The front of a tracked mower needs a cover over its lift linkage that also carries two headlamps and lets engine heat and exhaust out, since the muffler blows forward beneath it; 200 a year. It fits between two frame tubes 874 mm apart: from the top front edge of the nose rail (30 mm deep), four M6-tapped pads stand 426 mm either side of the middle, 272 mm behind and 290 mm above, and 79 mm behind and 196 mm above, with faces sloping down 26 degrees to the front, while a cross rail begins 320 mm behind. Each lamp has a 66 mm body and two M4 screws 92 mm apart, and sits 328 mm from the middle and 63 mm above the rail, facing forward; branches and stones strike the cover.

The frame tubes close the sides, so the hood can be one sheet with all folds parallel. It is laser-cut from 1.52 mm DC01 and folded four times on a brake, with no corners to weld. It is 870 mm wide, which leaves 2 mm at each tube.

From the top, a 16 mm lip stiffens the free edge and ends 7 mm ahead of the cross rail. The slope runs 300 mm at the pads' 26 degrees, a short steeper facet follows, and then an upright face 131 mm high for the lamps. An 18 mm foot turns back and lies on the nose rail, so four screws on the slope are enough to hold it.

Eight slots, 14 mm wide, in the slope let hot air and exhaust rise out. The face has 33 leaning slots of 6 mm between the lamps, with about 7 mm of metal between them. The lamp holes are 67 mm and the pad holes 6.6 mm.

The part in CadQuery (millimetres):

```python
"""Hood. The front points to -y and x = 0 is the middle; the nose rail's top front edge lies at y = -499, z = 209."""

from math import atan2, cos, degrees, radians, sin
import cadquery as cq

SIDES = RIGHT, LEFT = -1, 1
T_PANEL = 1.52
BAY = 437  # half the width between the frame tubes
SILL_Z = 209
HOOD_SLOPE = 26
HOOD_HALF, HOOD_TOP, HOOD_RUN, HOOD_LIP = BAY - 2, (-193, 517), 300, 16
HOOD_FACE_Y, HOOD_CHEEK_Z, HOOD_FOOT = -488, 340, 18
HOOD_SCREW_X, HOOD_SCREW_RUNS = 426, (38, 253)
SLOT_TOP, SLOT_WIDTH, SLOT_PITCH, SLOT_LEAN, SLOT_REACH, SLOT_INNER, SLOT_WEB = 184, 14, 25, 0.8, 255, 71, 13
GRILLE_SLOTS, GRILLE_PITCH, GRILLE_Z, GRILLE_SLOT, GRILLE_LEAN = 33, 13.5, 276, (92, 6), 76
LAMP_X, LAMP_Z, LAMP_BODY, LAMP_SCREWS = 328, 272, 66, 92


def polar(r, angle, centre=(0, 0)):
    return centre[0] + r * cos(radians(angle)), centre[1] + r * sin(radians(angle))


def heading(a, b):
    return degrees(atan2(b[1] - a[1], b[0] - a[0]))


def corners(points):
    """How far a polyline turns to the left at each of its inner points."""
    return [(heading(b, c) - heading(a, b) + 180) % 360 - 180 for a, b, c in zip(points, points[1:], points[2:])]


def beside(points, gap):
    """The polyline that runs gap to the left of this one."""
    headings = [heading(a, b) for a, b in zip(points, points[1:])]
    turns = [0, *corners(points), 0]
    return [polar(gap / cos(radians(turn / 2)), h + turn / 2 + 90, p) for p, h, turn in zip(points, [headings[0], *headings], turns)]


def rounded(points):
    """A polygon with round corners; the third number on a point is its radius."""
    outline = cq.Sketch().polygon([p[:2] for p in points + points[:1]])
    for x, y, r in points:
        if r:
            outline = outline.reset().vertices(cq.selectors.NearestToPointSelector((x, y, 0))).fillet(r)
    return outline.reset()


def folded(points, t, radius):
    """The section of a folded sheet whose metal lies to the left of the points."""
    turns = [0, *corners(points), 0]
    near = [(*p, 0 if not turn else radius + t * (turn > 0)) for p, turn in zip(points, turns)]
    far = [(*p, 0 if not turn else radius + t * (turn < 0)) for p, turn in zip(beside(points, t), turns)]
    return rounded(near + far[::-1])


crease = polar(HOOD_RUN, 180 + HOOD_SLOPE, HOOD_TOP)
skin = [polar(HOOD_LIP, HOOD_SLOPE - 90, HOOD_TOP), HOOD_TOP, crease, (HOOD_FACE_Y, HOOD_CHEEK_Z), (HOOD_FACE_Y, SILL_Z), (HOOD_FACE_Y + HOOD_FOOT, SILL_Z)]
slope = cq.Plane(origin=(0, *HOOD_TOP), xDir=(1, 0, 0), normal=(0, -sin(radians(HOOD_SLOPE)), cos(radians(HOOD_SLOPE))))
face = cq.Workplane("XZ", origin=(0, HOOD_FACE_Y, 0))

hood = cq.Workplane("YZ").placeSketch(folded(skin, T_PANEL, T_PANEL)).extrude(HOOD_HALF, both=True)

vents = cq.Workplane(slope)
lean = SLOT_WIDTH * SLOT_LEAN
for row in range(3):
    top, step = -SLOT_TOP - row * SLOT_PITCH, row * SLOT_PITCH * SLOT_LEAN
    low, outer, inner = top - SLOT_WIDTH, SLOT_REACH - step, SLOT_INNER - step
    ends = (inner, inner - lean) if row < 2 else (inner + lean, inner + 2 * lean)
    for s in SIDES:
        vents = vents.polyline([(s * outer, top), (s * ends[0], top), (s * ends[1], low), (s * (outer - lean), low)]).close()
    if row < 2:
        middle = inner - SLOT_WEB
        vents = vents.polyline([(middle, top), (-middle, top), (lean - middle, low), (middle - lean, low)]).close()
hood = hood.cut(vents.extrude(-T_PANEL))

screws = [(s * HOOD_SCREW_X, -run) for s in SIDES for run in HOOD_SCREW_RUNS]
hood = hood.cut(cq.Workplane(slope).pushPoints(screws).circle(3.3).extrude(-T_PANEL))

grille = (
    face.center(0, GRILLE_Z)
    .rarray(GRILLE_PITCH, 1, GRILLE_SLOTS, 1)
    .slot2D(*GRILLE_SLOT, angle=GRILLE_LEAN)
    .extrude(-T_PANEL)
)
hood = hood.cut(grille)

lamps = (
    cq.Workplane("XZ", origin=(0, HOOD_FACE_Y, 0))
    .pushPoints([(s * LAMP_X, LAMP_Z) for s in SIDES])
    .circle(LAMP_BODY / 2 + 0.5)
    .extrude(-T_PANEL)
)
lamp_screws = (
    cq.Workplane("XZ", origin=(0, HOOD_FACE_Y, 0))
    .pushPoints([(s * LAMP_X + side * LAMP_SCREWS / 2, LAMP_Z) for s in SIDES for side in SIDES])
    .circle(2.25)
    .extrude(-T_PANEL)
)
hood = hood.cut(lamps).cut(lamp_screws)

result = hood
```
